Design the piece that closes the top of a mini drill press's column and steadies its guide rods. The column is 25 mm deep and 42 mm wide. From the middle of its front edge, the column sides have tabs 10.2 x 3 mm, long side fore and aft, 12.5 mm back and 19.5 mm to each side. The web has a crosswise tab 12.2 x 3 mm, 7 mm back. Both ends of every tab are spring fingers 2.2 mm wide, each with a 0.2 mm slit behind it. Two 2 mm rods come up 1 mm behind the front edge, 7.5 mm to each side, and push sideways with 4 N between them. Two 1.4 mm motor leads come over the rear edge and must be held on the centreline 18.5 mm back, so that the moving head cannot tug at the wiring below. It is fitted by hand over the standing rods, 5,000 times a year.

The rods decide the outline. They stand 1 mm behind the front edge, and a 2.1 mm hole there would break through it. So the edge grows a round lobe of 3.5 mm radius at each rod, which leaves 2.4 mm of wood around the hole. A 1 mm radius blends the lobes into the edge.

The rest is a plate 25 x 48 mm, laser-cut from 3 mm plywood, that overhangs each side by 3 mm so the tab slots do not sit at its edge. The slots are 10 and 12 mm long, 0.2 mm less than the tabs. The tabs' fingers spring in by 0.1 mm at each end, and the cap presses on without screws.

For the leads I cut two slots, 4 x 2.2 mm, 8 mm apart. A small cable tie closes round the 5.8 mm bridge between them and clamps both leads, which are 2.8 mm wide side by side.

The model, in FreeCAD:

```python
"""Cap."""

import FreeCAD as App
import Part
from FreeCAD import Vector

PLY = 3  # sanded laser ply; each batch is measured, and the slots are cut to its thickness
TAB_M = 10
TAB_L = 12
COLUMN_X = 71
COLUMN_D = 25
COLUMN_W = 42
SIDE_Y = (COLUMN_W - PLY) / 2
WEB_X = 7  # middle of the web, behind the column's front
CAP_W, CAP_R, LOBE_R, LOBE_BLEND = 48, 3, 3.5, 1
TIE_X, TIE_PITCH, TIE_SLOT_L, TIE_SLOT_W = 89.5, 8, 4, 2.2
ROD_X = 72
ROD_Y = 7.5
ROD_HOLE = 2.1
EDGE = 0.3  # corners this close to the front edge's line are picked for the blend
BOTH = (-1, 1)


def block(x, y, length, width):
    """A block of the ply's thickness, centred on x, y."""
    return Part.makeBox(length, width, PLY, Vector(x - length / 2, y - width / 2, 0))


def upright_edges(shape):
    return [e for e in shape.Edges if e.BoundBox.ZLength > PLY / 2]


rods = [Vector(ROD_X - COLUMN_X, s * ROD_Y, 0) for s in BOTH]

cap = block(COLUMN_D / 2, 0, COLUMN_D, CAP_W)
cap = cap.makeFillet(CAP_R, upright_edges(cap))
cap = cap.fuse([Part.makeCylinder(LOBE_R, PLY, p) for p in rods]).removeSplitter()

front = [e for e in upright_edges(cap) if abs(e.CenterOfMass.x) < EDGE]
front.sort(key=lambda e: e.CenterOfMass.y)
cap = cap.makeFillet(LOBE_BLEND, front[1:-1])

cuts = [block(COLUMN_D / 2, s * SIDE_Y, TAB_M, PLY) for s in BOTH]
cuts += [Part.makeCylinder(ROD_HOLE / 2, PLY, p) for p in rods]
cuts.append(block(WEB_X, 0, PLY, TAB_L))
cuts += [block(TIE_X - COLUMN_X, s * TIE_PITCH / 2, TIE_SLOT_L, TIE_SLOT_W) for s in BOTH]

result = cap.cut(cuts).removeSplitter()
Part.show(result)
```
